- An energy chain stands in a tall loop against the outside of a gantry column. This part stops its moving strand from leaning out past the column's front edge. Two a year, one per column.
- It is fixed to the flat front of an aluminium channel. Datums: the channel's top end and its outer edge.
- Existing 5 mm rivet positions: 13 mm in from the outer edge, at 341, 1,007 and 1,673 mm below the top.
- The strand starts 2.5 mm outside that edge and slides past. Guard at least the upper 1.7 m.
- A block on the strand's end starts 22.5 mm outside the edge and must pass freely.
- Sideways push: up to 50 N on one 90 mm link.

The part is a flat strip whose edge stands proud of the channel. How far it stands out is the main choice: 12 mm overlaps the strand by 9.5 mm and still clears the passing block by 10.5 mm.

Another 25 mm laps on to the channel, so the rivet holes' centres keep 12 mm to the strip's inner edge. At 1,780 mm long the strip runs from the channel's top to 107 mm below the lowest existing rivet position.

A leaning link pushes the strip away from the channel, and only the rivets hold it. The three existing positions are too few: with those alone, a link at the top end would bend the strip lengthwise about the highest rivet, at 50 × (341 − 45) / (37 × 1.5² / 6) = 1,070 MPa, and 5052-H32 yields at about 190 MPa. So the strip has 14 more holes on the same line: one 15 mm from either end, and the rest so that there is a rivet every 111 mm from 119 to 1,673 mm below the top. The channel's designer is asked to drill the same 14 holes, 5.3 mm wide, in the channel's front. The push then asks at most 50 × 111 / 4 / (37 × 1.5² / 6) = 100 MPa lengthwise and, over the 25 mm from the rivets to the lip's edge, 50 × 25 / (90 × 1.5² / 6) = 37 MPa across, which 1.5 mm sheet bears. It is laser-cut with its 5.3 mm holes and needs no bend. The corners are rounded by 3 mm and the edges broken by 0.3 mm, because the chain's plastic and people's hands touch them.

The model, in CadQuery:

```python
"""Chain fence. x runs up the channel from its mid-length, so the channel's top end is at x = 1340; y runs outward from the column's middle, and the channel's outer edge is at y = 105."""

import cadquery as cq

EDGE_BREAK = 0.3  # filed on the cut edges of pieces that are too long to tumble
PITCH = 333
STILE_W = 90
FLY_W = 60
FLY_L = 2680
FLY_X = (STILE_W + FLY_W) / 2
FLY_RIVETS, FLY_RIVET_X = [PITCH * k for k in (-3, -1, 1, 3)], 92
THIN_T = 1.5
RIVET_HOLE = 5.3
CHAIN_FACE = FLY_X + FLY_W / 2
GUIDE_L = 1780
GUIDE_LAP = 25
GUIDE_PROUD = 12
GUIDE_RIVETS = FLY_RIVETS[1:]
FENCE_RIVETS = [FLY_L / 2 - GUIDE_L + 15, *range(GUIDE_RIVETS[0], FLY_L // 2 - 15, PITCH // 3), FLY_L / 2 - 15]  # the three existing positions and 14 more, so that a leaning link can't bend the strip


def make_chain_fence(edge=EDGE_BREAK):
    strip = (
        cq.Workplane("XY")
        .center((FLY_L - GUIDE_L) / 2, CHAIN_FACE + (GUIDE_PROUD - GUIDE_LAP) / 2)
        .rect(GUIDE_L, GUIDE_LAP + GUIDE_PROUD)
        .extrude(THIN_T)
        .edges("|Z")
        .fillet(3)
    )
    if edge:
        strip = strip.faces("|Z").edges().chamfer(edge)
    holes = (
        cq.Workplane("XY")
        .pushPoints([(z, FLY_RIVET_X) for z in FENCE_RIVETS])
        .circle(RIVET_HOLE / 2)
        .extrude(THIN_T)
    )
    return strip.cut(holes)


result = make_chain_fence()
```
